- The foot of a welded screen column, which is unscrewed from a carrier's deck for shipping.
- Datum: the middle of the foot, x across the carrier.
- Above: a sheet-steel box, 116 x 46 mm outside, with 1.5 mm walls, centred and welded on.
- Below: a flat deck with M6 threads at (±67, ±14). Its front edge is 27 mm ahead of the middle.
- A cable socket stands in the deck at (32, 0). The plug, 24 mm across, must pass through the foot.
- Load: a 100 N push, forward or back, 507 mm above the foot's top face.
- Button-head screws, 10.5 mm across, are tightened from above beside the column.
- Indoors, painted with the column; 200 a year.

The push makes about 51 N m, which tries to tip the foot over its long edge. The two screws on the far side, 39 mm from that edge, take about 600 N each, which is little for M6.

The screws sit 9 mm outside the column's wall, so the plate bends between wall and screw: 600 x 9 / 150 = 36 MPa in 6 mm S235. That thickness also stays flat when thin sheet is welded to it. The flange is a plain laser-cut blank, coated together with the column.

It measures 152 x 50 mm with 8 mm corners. Along the column's long faces this leaves a 2 mm ledge for the weld and still ends short of the deck's edge. At the ends it leaves 3.7 mm between screw head and wall for the weld. The 30 mm hole at (32, 0) passes the plug with 3 mm all round, and lies wholly inside the box. The screw holes are 6.6 mm.

The model, in build123d:

```python
"""Column flange."""

from build123d import *

SIDES = (1, -1)
CLEAR = {3: 3.4, 4: 4.5, 5: 5.5, 6: 6.6, 8: 9}  # clearance holes, ISO 273 medium


def corners(a, b):
    """The four corners of a pattern, a and b from its middle."""
    return [(i * a, j * b) for i in SIDES for j in SIDES]


pad = 6
flange_w, flange_d, flange_r, flange_screws = 152, 50, 8, corners(67, 14)
duct_x = 32
duct_clear = 30


def holes(points, d, plane=Plane.XY, depth=1000):
    """Round holes, depth to each side of the plane."""
    with BuildSketch(plane) as circles:
        with Locations(*points):
            Circle(d / 2)
    extrude(circles.sketch, depth, both=True, mode=Mode.SUBTRACT)


def flange_blank(t, duct):
    with BuildSketch() as plan:
        RectangleRounded(flange_w, flange_d, flange_r)
    extrude(plan.sketch, t)
    holes([(duct_x, 0)], duct)


with BuildPart() as flange:
    flange_blank(pad, duct_clear)
    holes(flange_screws, CLEAR[6])

result = flange.part
```
